The lid of a robot's column, which also carries the chain rollers of its counterweight. All places are from the column's axis.

- It lies on a frame 350 mm square with a 276 mm opening and back corners of 22 mm radius. Its front bar is cut away for 86 mm to either side, to let the hangers and chains through. Sixteen M8 threads: six along each side at 150 mm and four along the back at 150 mm, all 60 mm apart.
- Two hanger plates, 12 mm thick, are welded underneath at 72 mm to either side, from 23 to 231 mm in front. The chains pull down with 2.1 kN at 254 mm in front and 2.1 kN at the axis.
- Two guide rods hang from it by M10 screws, 92 mm to either side.
- Bellows hang from two M5 screws, 308 mm in front and 162 mm to either side. Their front is at 318 mm.
- With the lid on, the chains must be oiled and the counterweight hoisted from above.
- 150 a year.

The front chains pull outside the column, so the plate overhangs there. Sideways, each hanger stands 138 - 72 = 66 mm inside the frame's opening and brings 2.1 kN: 2,100 x 66 = 139,000 N mm. The weakest section lies between the hangers, where an opening of 64 mm leaves 144 of their 208 mm. There a plate 15 mm thick has a section modulus of 5,400 mm³, so it sees about 26 MPa.

I run it forward to 320 mm, just past the bellows, and keep the column's width and rear corners. The rear chains pull at the axis, well behind the frame's front edge, so the plate doesn't try to tip forward off its screws.

Two round openings on the centre line give access from above. One of 64 mm, 95 mm in front, lies between the two chains, so an oil can's spout reaches both. The other, 108 mm across and 60 mm behind the axis, lets a hoist's rope down to the counterweight.

It is laser-cut from S235, to which the hangers weld well. The screw holes are drilled in a jig.

The model, in CadQuery:

```python
"""Top plate."""

import cadquery as cq

CLEAR = {3: 3.4, 4: 4.5, 5: 5.5, 6: 6.6, 8: 9, 10: 11, 12: 13.5, 20: 22}


def grid(xs, ys):
    return [(x, y) for x in xs for y in ys]


def both(*sizes):
    return [side * size for size in sizes for side in (-1, 1)]


def row(count, pitch, middle=0):
    return [middle + (k - (count - 1) / 2) * pitch for k in range(count)]


COLUMN, COLUMN_WALL, COLUMN_BEND = 350, 10, 12
TOP_PLATE = 15
TOP_FRONT = -320
TOP_SCREWS = grid(row(6, 60), both(150)) + grid([150], row(4, 60))
TOP_OPENINGS = [(-95, 64), (60, 108)]  # place and diameter
ROD_Y = 92
BELLOWS_FRONT = -318
BELLOWS_HALF = 172
PLEAT_DEPTH = 20
BELLOWS_SCREWS = grid([BELLOWS_FRONT + PLEAT_DEPTH / 2], both(BELLOWS_HALF - PLEAT_DEPTH / 2))

RODS = grid([0], both(ROD_Y))

plate = (
    cq.Workplane("XY")
    .moveTo((COLUMN / 2 + TOP_FRONT) / 2, 0)
    .rect(COLUMN / 2 - TOP_FRONT, COLUMN)
    .extrude(TOP_PLATE)
    .faces(">X")
    .edges("|Z")
    .fillet(COLUMN_BEND + COLUMN_WALL)
    .faces(">Z")
    .workplane(origin=(0, 0, 0))
)
for x, d in TOP_OPENINGS:
    plate = plate.pushPoints([(x, 0)]).hole(d)
plate = (
    plate.pushPoints(TOP_SCREWS)
    .hole(CLEAR[8])
    .pushPoints(RODS)
    .hole(CLEAR[10])
    .pushPoints(BELLOWS_SCREWS)
    .hole(CLEAR[5])
)

result = plate
```
